- Strut between a lighter lid's crank and a spring plunger; it makes the lid snap open and shut.
- Datum: lid hinge axis, x forward, z up. With the lid shut, the crank pin is at (0.22, −2.49) and the plunger pin at (3.20, −4.85) mm.
- Both pins are Ø1 steel and parallel to the hinge.
- At each end it works in a slot 1.6 wide whose floor is 1.2 from the pin's centre.
- It swings between 52° and 11° from vertical at each opening, 36,500 times.
- Always in compression: the plunger's spring pushes up with 14 N when shut and 18 N at dead centre.
- Greased, with some petrol vapour.
- 2,000 a year; no budget for a press tool.

The pin positions set the length: √(2.98² + 2.36²) = 3.8 mm between centres. The worst thrust is with the lid shut, 14 / cos 52° = 23 N. On a 1 mm pin in 1.21 strip that is 19 MPa of bearing pressure, so wear and fit matter more than strength.

I laser cut it from hard 301 stainless strip, which resists wear and the vapour and needs no tool. The 1.21 thickness leaves about 0.2 a side in the slots. Both ends have a radius of 1, which clears the slot floors by 0.2 at every angle, and the web runs straight between them at full width. The 1.05 eyes are drilled together in one jig, because their spacing sets the snap.

The part in CadQuery (millimetres):

```python
"""Lid link, lying flat: the origin is the centre of the crank pin's eye, the plunger pin's eye is toward -Y, and Z runs through the thickness."""

import cadquery as cq

LINK_L = 3.8
LINK_T = 1.21
LINK_HOLE = 1.05
EYE_R = 1

strut = (
    cq.Workplane("XY")
    .center(0, -LINK_L / 2)
    .slot2D(LINK_L + 2 * EYE_R, 2 * EYE_R, 90)
    .extrude(LINK_T)
    .cut(
        cq.Workplane("XY")
        .pushPoints([(0, 0), (0, -LINK_L)])
        .circle(LINK_HOLE / 2)
        .extrude(LINK_T)
    )
)

result = strut
```
